- Ends the thigh of a robot's leg and holds the knee's fixed bevel wheel and pivot. Datum: the knee's axis and the leg's mid-plane.
- Thigh tube: 26 mm outside, 24 mm bore, ending 25.5 mm from the axis, with four 2.2 mm radial holes 2.5 mm from its end, at 45° to the mid-plane. Cables leave it from 31.5 mm on.
- Wheel: its back face lies 10.5 mm to one side. It has four M2 threads on a 7.5 mm circle and two pressed 2 mm dowels 13 mm apart. Seen on that face, with the leg straight and its foot up, the dowels' line leans 10° to the left of the leg's, and the threads lie 45° from it.
- Pivot: a 3.99 mm shaft through the wheel, to be held on the other side too, in the space from 3.5 to 9 mm off the mid-plane.
- The shank folds 120° each way. In that space its shoulder is flat for 17 mm, 11 mm from the axis, and then slopes away at 31°. Its bevel pinion reaches into that space too, up to 7.3 mm off the mid-plane and to within 6.4 mm of the axis.
- Load: 3.5 N m from the wheel.
- Six a year.

The wheel's bore and the far pivot hole must lie in line, so I make both arms in one piece: a turned 7075 blank, milled from either side and then gapped.

Both arms are 2.5 mm thick and 10 mm wide. The wheel's arm takes the torque: 3.5 N m on a section modulus of 42 mm³ is 84 MPa. It ends in an 18 mm disc with room for screws and dowels.

The other arm, at 6 to 8.5 mm, ends in a plain 5 mm radius, which passes the pinion; a second 18 mm disc would strike it. Its 5 mm half-width lets the sloping shoulder lie flat on it at 121°, which makes the end stop.

The dowel holes are reamed to 2.02 mm from the pivot's side, in one set-up with the pivot hole. One reamer passes over the short arm's end, the other through a 2.5 mm hole in it.

A spigot 5 mm long enters the tube and stops 1 mm before the cables. Four radial M2 threads hold it.

CAD program (CadQuery, mm):

```python
"""Knee fork."""

import math
import cadquery as cq

THIGH = 108
PILOT_PLAY = 0.04
BEARING_PLAY = 0.01
LEAD_IN = 0.3
ARM_T, ARM_HALF, DISC_R = 2.5, 5, 9
GEAR_ARM_Y, BOARD_ARM_Y = 10.5, 6  # inner faces of the two arms, at -y and +y
PIVOT_D = 4
WHEEL_CIRCLE = 7.5
WHEEL_CLOCK = -100
WHEEL_PIN_D = 2
WHEEL_PIN_CIRCLE = 13
WHEEL_PIN_PLAY = 0.02  # they are pressed into the wheel, and are a slip fit in the arm
PIN_WAY = 2.5  # lets the fork's dowel holes be reamed from the board arm's side, in one set-up with the pivot's
TUBE_D = 26
TUBE_BORE = 24
THIGH_TUBE_TO = 82.5
FAR_SCREW_IN = 2.5
FORK_FLANGE_T, FORK_BLANK_D, FORK_SPIGOT_L = 1.5, 33, 5
FORK_FILLET, FORK_ROOT = 2.7, 2  # inside corners take the end mills
FORK_SEAT = THIGH_TUBE_TO - THIGH
FORK_FLOOR = FORK_SEAT + FORK_FLANGE_T
FORK_HOLLOW = 17
PITCH = {1.6: 0.35, 2: 0.4, 2.5: 0.45, 3: 0.5, 6: 1}
CLEARANCE = {2: 2.2, 2.5: 2.7, 3: 3.4, 6: 6.6}
SUNK_HEAD = 2.24  # ISO 10642, times the thread
DRILL_POINT = 0.3  # times the drill


class Drilling:
    def __init__(self, spots, d, depth, tap=0, tap_depth=0, countersink=0, ream=0):
        self.spots = spots  # (mouth, direction)
        self.d, self.depth = d, depth
        self.tap, self.tap_depth = tap, tap_depth
        self.countersink, self.ream = countersink, ream


def polar(r, angle, *rest):
    return (r * math.cos(math.radians(angle)), r * math.sin(math.radians(angle)), *rest)


def quarters(first=45):
    return [first + 90 * k for k in range(4)]


def radial(d, z, angles=quarters()):
    return [(polar(d / 2, a, z), polar(-1, a, 0)) for a in angles]


def tapped(spots, size, thread, depth=None):
    return Drilling(spots, round(size - PITCH[size], 2), depth or thread + 2 * PITCH[size], size, thread)


def sunk(spots, size, depth):
    return Drilling(spots, CLEARANCE[size], depth, countersink=round(SUNK_HEAD * size, 2))


def wheel_spots(y, circle=WHEEL_CIRCLE, angles=quarters(WHEEL_CLOCK + 45)):
    """Places on the face at y of an arm, pointing into it."""
    return [((x, y, z), (0, -math.copysign(1, y), 0)) for z, x in (polar(circle / 2, a) for a in angles)]


def pin_spots(y):
    return wheel_spots(y, WHEEL_PIN_CIRCLE, (WHEEL_CLOCK + 90, WHEEL_CLOCK - 90))


WHEEL_HOLES = sunk(wheel_spots(-GEAR_ARM_Y - ARM_T), 2, ARM_T + 0.5)
WHEEL_PIN_HOLES = Drilling(pin_spots(-GEAR_ARM_Y - ARM_T), WHEEL_PIN_D - 0.1, ARM_T + 1, ream=WHEEL_PIN_D + WHEEL_PIN_PLAY)
PIN_WAYS = Drilling(pin_spots(BOARD_ARM_Y + ARM_T), PIN_WAY, BOARD_ARM_Y + ARM_T + GEAR_ARM_Y - 1.5)
PIVOT_HOLE = Drilling([((0, BOARD_ARM_Y + ARM_T, 0), (0, -1, 0))], 3.8, ARM_T + 1.5, ream=PIVOT_D + BEARING_PLAY)
FORK_TUBE_HOLES = tapped(radial(TUBE_BORE, FORK_SEAT - FAR_SCREW_IN), 2, 4.4)


def shaft_end(d, z, way):
    """A chamfered end of a shaft at z; way is the direction in which the shaft goes on."""
    return [(d / 2 - LEAD_IN, z), (d / 2, z + way * LEAD_IN)]


SPIGOT_D = TUBE_BORE - PILOT_PLAY
FORK_FROM = FORK_SEAT - FORK_SPIGOT_L
FORK_BLANK = [*shaft_end(SPIGOT_D, FORK_FROM, 1), (SPIGOT_D / 2, FORK_SEAT), (TUBE_D / 2, FORK_SEAT), (TUBE_D / 2, FORK_FLOOR),
              (FORK_BLANK_D / 2, FORK_FLOOR + (FORK_BLANK_D - TUBE_D) / 2), (FORK_BLANK_D / 2, DISC_R)]
FORK_POCKET = [(FORK_HOLLOW / 2, FORK_FROM), (FORK_HOLLOW / 2, FORK_SEAT - 0.5), (0, FORK_SEAT - 0.5)]


def turned(*outline):
    """Revolves an outline of (radius, z) about z."""
    return cq.Workplane("XZ").polyline(outline).close().revolve(360, (0, 0, 0), (0, 1, 0))


def drilled(body, *drillings):
    """Cuts holes, with their drill points, threads and countersinks."""
    for hole in drillings:
        r = (hole.ream or hole.d) / 2
        for spot, direction in hole.spots:
            start, way = cq.Vector(*spot), cq.Vector(*direction)
            body = body.cut(cq.Solid.makeCylinder(r, hole.depth, start, way))
            body = body.cut(cq.Solid.makeCone(r, 0, DRILL_POINT * hole.d, start + way * hole.depth, way))
            if hole.tap:
                body = body.cut(cq.Solid.makeCylinder(hole.tap / 2, hole.tap_depth, start, way))
            if hole.countersink:
                body = body.cut(cq.Solid.makeCone(hole.countersink / 2, r / 2, (hole.countersink - r) / 2, start, way))
    return body


def fork_arm(end_r, y):
    """An arm about the knee axis, with the flange that it stands on, from y towards -y."""
    neck = -math.sqrt(end_r**2 - ARM_HALF**2)
    flange = FORK_BLANK_D / 2 + 3
    return (
        cq.Workplane("XZ", origin=(0, y, 0))
        .moveTo(-flange, FORK_FLOOR - 8)
        .hLineTo(flange)
        .vLineTo(FORK_FLOOR)
        .hLineTo(ARM_HALF)
        .vLineTo(neck)
        .threePointArc((0, end_r), (-ARM_HALF, neck))
        .vLineTo(FORK_FLOOR)
        .hLineTo(-flange)
        .close()
        .extrude(FORK_BLANK_D)
        .edges("|Y")
        .edges(cq.selectors.BoxSelector((-ARM_HALF - 1, -FORK_BLANK_D, FORK_FLOOR - 1), (ARM_HALF + 1, FORK_BLANK_D, -1)))
        .fillet(FORK_FILLET)
    )


def slab(near, far):
    """The room above the flange between two places on y."""
    return (
        cq.Workplane("XY", origin=(0, near, FORK_FLOOR))
        .box(2 * FORK_BLANK_D, far - near, 2 * FORK_BLANK_D, centered=(True, False, False))
    )


def make_knee_fork():
    fork = fork_arm(DISC_R, 0).union(fork_arm(ARM_HALF, FORK_BLANK_D))
    fork = fork.intersect(turned(*FORK_BLANK, (0, DISC_R), *FORK_POCKET[::-1]))
    fork = fork.cut(slab(-2 * GEAR_ARM_Y - ARM_T, -GEAR_ARM_Y - ARM_T))
    for near, far in ((-GEAR_ARM_Y, BOARD_ARM_Y), (BOARD_ARM_Y + ARM_T, FORK_BLANK_D)):
        fork = fork.cut(slab(near, far).edges("|X").fillet(FORK_ROOT))
    return drilled(fork, WHEEL_HOLES, WHEEL_PIN_HOLES, PIN_WAYS, PIVOT_HOLE, FORK_TUBE_HOLES)


result = make_knee_fork()
```
